- One of six free-running wheels on a small rover that is pushed over a table by hand, both ways.
- It runs in a plastic boss. From the frame's outer face inward: a 7 mm bore, 9 mm long with a 0.5 mm lead-in, then a recess 9 mm across and 2 mm deep, open at its end.
- The bore's axis is 12.5 mm above the table.
- Room outboard of the frame's face: 15 mm.
- Load: up to 25 N on one wheel when somebody leans on the rover.
- Goes in from outside by hand, without tools or further parts, and stays in when handled.
- Should look like a Mars rover's wheel, with an open, spoked face.
- 600 a year, used indoors.

With no further parts allowed, the axle has to belong to the wheel. I print it in PLA, axle up, with support under the dish floor only. The axle then bends across its layers, where PLA holds about 25 MPa, so I keep carrying and snapping apart.

A rigid 6.5 mm journal carries the load. Two grooves make it an H section of 7.4 mm³; 25 N at the middle of the 9 mm tread, 6 mm from the bore's support, gives 20 MPa. In the grooves stand two prongs, 1.3 mm thick and 13.3 mm long, rooted deep in the hub. Their barbs close by 0.35 mm to pass the bore, a strain of 0.4%, and catch with square backs.

A 10 mm hub ring, 0.8 mm proud, keeps the tread off the frame. The wheel is 25 mm across with 20 tread ribs. Nine holes through the conical dish make the spokes.

The part in CadQuery (millimetres):

```python
"""Wheel. Ribbed, dished wheel with its stub axle. Origin: the middle of the outer face; +z is inboard."""

import math
import cadquery as cq

EDGE = 0.5                  # slope of the back dish's wall, rise of the pocket's ridge above the hub, height of the prongs' inner root chamfers and half that of the outer ones
FINE_EDGE = 0.3             # chamfers on the tread's outer edge and at the journal's ends, width of the prongs' root chamfers
BOSS_LENGTH = 11
BORE_D = 7
RECESS_DEPTH = 2
WHEEL_D, WHEEL_WIDTH = 25, 9
RIBS, RIB_HEIGHT, RIB_SIZE = 20, 0.6, 0.85  # a rib is a square on edge, of that half diagonal, with its point cut off
DISH_D, DISH_FLOOR_D, DISH_DEPTH = 20, 13.8, 4.8            # the floor reaches the holes, which leaves no feather edge
HOLES, HOLE_D, HOLE_CIRCLE = 9, 3.1, 16.7
BACK_D, BACK_DEPTH = 21.4, 1.4              # the shallow dish on the inboard side
HUB_D, HUB_LENGTH = 10, 0.8                 # thrust ring that runs on the frame
AXLE_D, AXLE_SHORT = 6.5, 1                 # the rigid journal, which ends so far short of the barbs
END_PLAY = 0.25             # at each end of the bore
PRONG_D, PRONG_WIDTH, PRONG_THICK = 6.1, 2.8, 1.3           # two prongs lie sunk in the journal and only keep the wheel in
PRONG_FLOOR, PRONG_GAP = 1.2, 0.5           # web under a prong's root, and the room round it
BARB_D, BARB_LENGTH, BARB_TIP_D, BARB_ANGLE = 7.7, 1.8, 6, 30       # the barb's length and angle
AXLE_SLOT, BARB_WIDTH = 1.8, 5.2
BORE_LENGTH = BOSS_LENGTH - RECESS_DEPTH

r, axle, back = WHEEL_D / 2, AXLE_D / 2, PRONG_D / 2
web, hub = WHEEL_WIDTH - BACK_DEPTH, WHEEL_WIDTH + HUB_LENGTH
root, catch = DISH_DEPTH + PRONG_FLOOR, hub + BORE_LENGTH + 2 * END_PLAY
knee, end, tip = (root + catch) / 2, catch - AXLE_SHORT, catch + BARB_LENGTH
inside, flare, groove = back - PRONG_THICK, BORE_D / 2 - back, PRONG_WIDTH / 2 + PRONG_GAP
cone = BARB_TIP_D / 2 + BARB_LENGTH * math.tan(math.radians(BARB_ANGLE))

wheel = (
    cq.Workplane("XZ")
    .polyline([(0, DISH_DEPTH), (DISH_FLOOR_D / 2, DISH_DEPTH), (DISH_D / 2, 0), (r - FINE_EDGE, 0), (r, FINE_EDGE),
               (r, WHEEL_WIDTH), (BACK_D / 2, WHEEL_WIDTH), (BACK_D / 2 - EDGE, web), (HUB_D / 2, web), (HUB_D / 2, hub),
               (axle + FINE_EDGE, hub), (axle, hub + FINE_EDGE), (axle, end - FINE_EDGE), (axle - FINE_EDGE, end), (0, end)])
    .close()
    .revolve(360, (0, 0, 0), (0, 1, 0))
)

# Tread ribs, and the holes between the spokes
ribs = cq.Workplane("XY").polarArray(r - RIB_HEIGHT, 0, 360, RIBS).polygon(4, 2 * RIB_SIZE).extrude(tip)
holes = cq.Workplane("XY").polarArray(HOLE_CIRCLE / 2, 0, 360, HOLES).circle(HOLE_D / 2).extrude(tip)
tread = cq.Workplane("XY").circle(r - RIB_HEIGHT).extrude(tip).union(ribs)
wheel = wheel.intersect(tread).cut(holes)

# Two grooves run down the journal and through the hub; the spine between them stops a prong that is pushed too far
channel = (
    cq.Workplane("XZ")
    .polyline([(inside - PRONG_GAP, root), (axle + PRONG_GAP, root), (axle + PRONG_GAP, catch),
               (AXLE_SLOT / 2 - PRONG_GAP, catch), (inside - PRONG_GAP, knee)])
    .close()
    .extrude(groove, both=True)
)
wheel = wheel.cut(channel).cut(channel.mirror("YZ"))

# Under the journal the grooves meet in one pocket, with a gabled roof
pocket = (
    cq.Workplane("YZ")
    .polyline([(-groove, root), (groove, root), (groove, hub + EDGE - groove), (0, hub + EDGE),
               (-groove, hub + EDGE - groove)])
    .close()
    .extrude(inside, both=True)
)
wheel = wheel.cut(pocket)

# A prong stands in each groove, slim where it bends and stout under its head
# The barbed head is oval, so that its flanks clear the bore when the prongs close
prongs = (
    cq.Workplane("XZ")
    .polyline([(0, root), (back + FINE_EDGE, root), (back, root + 2 * EDGE), (back, catch - flare), (BORE_D / 2, catch),
               (cone, catch), (BARB_TIP_D / 2, tip), (0, tip)])
    .close()
    .revolve(360, (0, 0, 0), (0, 1, 0))
)
slot = (
    cq.Workplane("XZ")
    .polyline([(-inside + FINE_EDGE, root), (inside - FINE_EDGE, root), (inside, root + EDGE), (inside, knee),
               (AXLE_SLOT / 2, catch), (AXLE_SLOT / 2, tip), (-AXLE_SLOT / 2, tip), (-AXLE_SLOT / 2, catch),
               (-inside, knee), (-inside, root + EDGE)])
    .close()
    .extrude(BARB_D, both=True)
)
flank = (
    cq.Workplane("YZ")
    .polyline([(PRONG_WIDTH / 2, root), (cone, root), (cone, end + cone - PRONG_WIDTH / 2), (PRONG_WIDTH / 2, end)])
    .close()
    .extrude(BARB_D, both=True)
)
oval = cq.Workplane("XY").slot2D(BARB_D, BARB_WIDTH).extrude(tip)
prongs = prongs.cut(slot).cut(flank).cut(flank.mirror("XZ")).intersect(oval)

result = wheel.union(prongs)
```
